- Forms one row of sample wells in an agarose gel, and is pulled out once the gel has set.
- Datum: top of the gel tray's floor (z = 0), tray centre line.
- Stands in notches in the tray's two sides: 2.7 mm wide, floors at z = 14, from 122.5 to 128.5 mm each side of centre. Faces at ±128.5 mm limit its length.
- Gel: 245 mm wide, 5 mm thick. Wells must hold at least 10 µl and leave about 1 mm of gel below.
- At least 46 wells in a row, to suit a multichannel pipette with tips 9 mm apart.
- The next row is 35 mm away, and fingers must get between.
- Pull from the gel: about 4 N.
- Agarose at 55 °C; washed in detergent and bleach.
- 2,100 a year.

A 4.5 mm pitch puts every second well under a pipette tip and fits 52 teeth across the gel. Each tooth is 3 mm wide and 1 mm thick, with 1.5 mm of gel between wells. The teeth hang 13 mm below the shoulders and end 1 mm above the floor, so a well is 4 mm deep and holds 3 × 1 × 4 = 12 µl.

At 2,100 a year with 52 fine teeth on each, moulding beats cutting. Polycarbonate is tough in thin teeth and stands 55 °C. The comb is flat and symmetrical about its mid-plane, so the mould parts simply.

The spine is 2.5 mm thick, 0.1 mm clear on each side in the notches, and 256 mm long. Over its lowest 2.5 mm it tapers to the teeth's 1 mm, but the last 9 mm at each end stay full thickness and square, so the comb stands upright. A grip 162 mm long rises 14 mm above the spine.

CAD program (CadQuery, mm):

```python
"""Comb. It stands square on its shoulders at y = 0; between them the spine tapers to the teeth that hang below."""

import cadquery as cq

SHEET = 6
ON_BASE = (True, False, True)
GEL_W = 245
TRAY_W = GEL_W + 2 * SHEET
TEETH, TOOTH_PITCH, TOOTH_W, TOOTH_T, TOOTH_L = 52, 4.5, 3, 1, 13  # every second well suits a multichannel pipette at 9
COMB_L, COMB_T, SPINE_H, GRIP_L, GRIP_H, GRIP_R = TRAY_W - 1, 2.5, 12, 162, 14, 5
TAPER_H, SHOULDER_L = 2.5, 9

grip = (
    cq.Workplane("XY")
    .box(GRIP_L, SPINE_H + GRIP_H, COMB_T, centered=ON_BASE)
    .edges("|Z and >Y")
    .fillet(GRIP_R)
)
taper = (
    cq.Workplane("YZ")
    .polyline([(0, TOOTH_T / 2), (TAPER_H, COMB_T / 2), (0, COMB_T / 2)])
    .close()
    .extrude(COMB_L / 2 - SHOULDER_L, both=True)
)
teeth = (
    cq.Workplane("XY")
    .center(0, -TOOTH_L / 2)
    .rarray(TOOTH_PITCH, 1, TEETH, 1)
    .box(TOOTH_W, TOOTH_L, TOOTH_T)
)

comb = (
    cq.Workplane("XY")
    .box(COMB_L, SPINE_H, COMB_T, centered=ON_BASE)
    .union(grip)
    .cut(taper)
    .cut(taper.mirror("XY"))
    .union(teeth)
)

result = comb
```
